A centrifuge's display needs a clear cover against fingers, drips and cleaning cloths. The display lies behind an opening in a plastic panel, 114 mm wide and 33 mm high.

Take the panel's centreline as x 0 and the opening's middle as y 36. Your part sits on the panel's front, in a recess 0.5 mm deep. The display's glass is 3 mm below the bottom of that recess. Keys of 12 mm diameter stand at x -84 and x 84, and a 27 mm knob is centred at y -30. A decorative foil, 0.5 mm thick, will surround you and be cut to your outline.

The panel's own lower edge is bowed downwards, and yours should echo it. Users wipe the panel with 70% ethanol and press on it with a thumb. 800 machines a year, one in each.

The pane has to be clear and must not shatter under a thumb, so it is polycarbonate. It is a flat piece, cut from 1 mm sheet, and needs no mould. In the 0.5 mm recess it stands 0.5 mm above the foil round it.

It must overlap the opening to have something to rest on and be glued to. At 126 mm wide it gives 6 mm on each side, and its top at y 57 gives 4.5 mm above. The sides end at y 14, and the lower edge bows down to y 4 in the middle, like the panel's own edge. That leaves more land below the opening than above it.

Corners of 2 mm radius leave no sharp point and are easy to match in the foil. The sides stay 15 mm clear of the keys. Ethanol is wiped on briefly; long soaking of the cut edges should be avoided.

CAD program (FreeCAD, mm):

```python
"""Display pane."""

import FreeCAD as App
import Part
from FreeCAD import Vector

UP = Vector(0, 0, 1)
PANE, PANE_T = (126, 57, 14, 4), 1


def shield(width, top, side, low, thick, grow=0):
    """A field with straight top and sides and a bowed lower edge."""
    x = width / 2 + grow
    right, left = Vector(x, side - grow, 0), Vector(-x, side - grow, 0)
    sides = Part.makePolygon([right, Vector(x, top + grow, 0), Vector(-x, top + grow, 0), left])
    bow = Part.Arc(left, Vector(0, low - grow, 0), right).toShape()
    field = Part.Face(Part.Wire(sides.Edges + [bow])).extrude(UP * thick)
    corners = [e for e in field.Edges if e.BoundBox.ZLength > thick / 2]
    return field.makeFillet(2 + grow, corners)


pane = shield(*PANE, PANE_T)

result = pane
Part.show(result)
```
